Design the shaft that carries one gear inside a small plastic gearbox and a second one outside, on its cover. Heights are in mm from the shaft's lower end.

The inner gear has a 1.98 bore, 5.6 long, and must sit at 2.1 to 7.7. The outer one has a 1.98 bore, 5.5 long, and starts at 14.5. Both must stay at their height and turn with the shaft.

Two greased plain bearings hold it: a 2.2 bore up to 2.05, and a 3.2 bore from 8.0 to 14.3. The lower bearing is open below and ends at -0.1, and the shaft must not stand out of it.

It turns at 519 rpm. Teeth push the inner gear sideways with up to 11 N, and the outer gear takes up to 5 N mm. We build 300,000 robots a year, with one shaft in each.

Two gears have to be pressed on to exact heights, so the shaft itself should stop them. It is 3 mm thick from 7.7 to 14.5 and 2 mm at both ends. The inner gear is pushed on from below and the outer one from above, each up to a shoulder, and the press needs no gauge. The 2.00 ends have 0.02 of interference in the bores.

That alone wouldn't surely hold the gears. A headed end and a moulded bore each vary by about 0.02, so some pairs would be loose and slip. So the shaft has a straight knurl at both gears, rolled after heading to 2.08 over its crests, from 3 to 7 and from 15 to 19.5. The crests have 0.10 of interference, and 0.06 is left if knurl and bore are both 0.02 off the wrong way. Below 3 the shaft stays smooth for its bearing.

The thick middle also runs in the 3.2 bearing. The inner gear's top then lies 0.3 under that bearing and its foot 0.05 above the lower one, so the end play is 0.35. At 20 mm the shaft ends level with the outer gear.

Strength isn't critical. 11 N midway over the 10.1 mm between bearing centres makes 28 N mm, or 43 MPa in the lower end, taken at the knurl's 1.88 roots.

At 300,000 a year I have it cold headed from C10C wire, with both ends reduced. Turning would cut more than half of the steel away along those ends.

CAD program (CadQuery, mm):

```python
"""Second shaft."""

import cadquery as cq

THIN = 1.5
SHAFT = 2
STEP_D = 3
Z_TRAY = 22
Z_LOW_CEILING = 34.6
Z_GEARS = 24.2
SECOND_H = 5.6
SECOND_SHAFT_L = 20
KNURL_D = 2.08  # over the crests, which bite into the gears' bores
KNURL_ROOT = 1.88
KNURL_RIDGES = 24
KNURLS = ((3, 7), (15, 19.5))  # heights from the shaft's lower end
Z_COVER_TOP = Z_LOW_CEILING + THIN
Z_TWINS = Z_COVER_TOP + 0.5
Z_SECOND_SHAFT = Z_TRAY + 0.1
STEP_BOTTOM = Z_GEARS + SECOND_H - Z_SECOND_SHAFT
STEP_TOP = Z_TWINS - Z_SECOND_SHAFT
KNURL_DEPTH = (KNURL_D - KNURL_ROOT) / 2 + 0.02  # the cut runs out past the crests

shaft = cq.Workplane("XY").circle(SHAFT / 2).extrude(SECOND_SHAFT_L).faces("<Z or >Z").chamfer(0.2)
shaft = shaft.union(cq.Workplane("XY").workplane(offset=STEP_BOTTOM).circle(STEP_D / 2).extrude(STEP_TOP - STEP_BOTTOM))

# a straight knurl inside each gear
for start, end in KNURLS:
    plane = cq.Workplane("XY", origin=(0, 0, start))
    groove = (
        cq.Workplane("XY")
        .polyline([(0, 0), (KNURL_DEPTH, -KNURL_DEPTH), (KNURL_DEPTH, KNURL_DEPTH)])
        .close()
        .extrude(end - start)
        .val()
    )
    grooves = plane.polarArray(KNURL_ROOT / 2, 0, 360, KNURL_RIDGES).eachpoint(lambda loc: groove.moved(loc), True)
    shaft = shaft.union(plane.circle(KNURL_D / 2).extrude(end - start)).cut(grooves)

result = shaft
```
